Inside a gripper's piston sits a polyurethane sleeve that softens the jaws' stop. Your part holds its lower end. Datum: the piston's underside, positive into the piston.

The sleeve is 8 mm outside, 4.2 mm inside and 13 mm long when free. It must be held at 11 mm against a floor at 14.5 mm, in a 9 mm pocket. A shoulder screw with a 3.97 mm stem passes through and moves with the piston, except at the jaws' open stop: there the piston halts first, and the screw may draw your part up to 0.8 mm further in before your part must stop against the piston. The screw's head, 7 mm wide and 3 mm high, seats at 2 mm and carries up to 400 N.

With the gripper shut, your part lands on a flat cover at −2 mm. From there the piston may come down a further 0.8 mm and must then stop against your part. The cover's flat is 16 mm across. 800 a year, filtered air, in a bore greased at assembly.

The sizes along the axis follow from the stops. The cap's top is at 3.5 mm, which holds the sleeve at 11 mm. A flange from −0.8 to −2 mm lands on the cover and lets the piston run on by exactly 0.8 mm.

The shank is 8.85 mm in diameter, so it slides in the pocket with 0.15 mm of play and backs the whole sleeve. The flange is 11 mm wide, 1 mm beyond the pocket on each side, to catch the piston's rim.

The screw's head sinks into a 7.2 mm bore, 4 mm deep, and ends 1 mm above the landing face. When the piston runs on by 0.8 mm, 0.2 mm is left, so the head doesn't hit the cover. That leaves a floor 1.5 mm thick under the head. 400 N on its 33 mm² of shear area is 12 MPa, but the load comes as blows, and the wall round the head is only 0.8 mm. I therefore turn it from free-cutting steel, blackened against rust.

The part in build123d (millimetres):

```python
"""Damper cap."""

from math import radians, tan
from build123d import *

DRILL_POINT = 140
HOLE_LEAD = 0.2
LEAD = 0.3
BORE_TOP = 49.6
BUSH_FLANGE_T = 0.8
STROKE = 24
DISH_Z = 4.8
CAP_D, CAP_TOP, CAP_FLANGE_D, CAP_FLANGE_T, CAP_GAP, CAP_BORE, CAP_HOLE = 8.85, 3.5, 11, 1.2, 0.8, 7.2, 4.1
PISTON_CLOSED_Z = DISH_Z + CAP_FLANGE_T + CAP_GAP  # the cap lands on the cover, and the piston can run on by CAP_GAP against the damper
PISTON_H = BORE_TOP - BUSH_FLANGE_T - STROKE - PISTON_CLOSED_Z
STEM_L = 16
STEM_SEAT_Z = PISTON_H - STEM_L
UP = (Align.CENTER, Align.CENTER, Align.MIN)
DOWN = (Align.CENTER, Align.CENTER, Align.MAX)


def turned(*points):
    """A solid of revolution about Z through (radius, z) points."""
    with BuildPart() as solid:
        with BuildSketch(Plane.XZ):
            with BuildLine():
                Polyline(*points, close=True)
            make_face()
        revolve(axis=Axis.Z)
    return solid.part


def drilling(*steps, lead=HOLE_LEAD, point=DRILL_POINT):
    """The room of a stepped hole down -Z: (diameter, depth) from the mouth, with a lead-in and the drill's point."""
    r = steps[0][0] / 2
    points = [(0, 0), (r + lead, 0), (r, -lead)] if lead else [(0, 0), (r, 0)]
    for (d, depth), (next_d, _) in zip(steps, steps[1:]):
        points += [(d / 2, -depth), (next_d / 2, -depth)]
    d, depth = steps[-1]
    return turned(*points, (d / 2, -depth), (0, -depth - d / 2 / tan(radians(point / 2))))


with BuildPart() as cap:
    with Locations((0, 0, -CAP_GAP)):
        Cylinder(CAP_FLANGE_D / 2, CAP_FLANGE_T, align=DOWN)
        Cylinder(CAP_D / 2, CAP_GAP + CAP_TOP, align=UP)
    chamfer(cap.edges().group_by(Axis.Z)[0] + cap.edges().group_by(Axis.Z)[-1], LEAD)
    with Locations(Plane.YX.offset(CAP_GAP + CAP_FLANGE_T)):
        add(drilling((CAP_BORE, CAP_GAP + CAP_FLANGE_T + STEM_SEAT_Z), (CAP_HOLE, PISTON_H)), mode=Mode.SUBTRACT)

result = cap.part
```
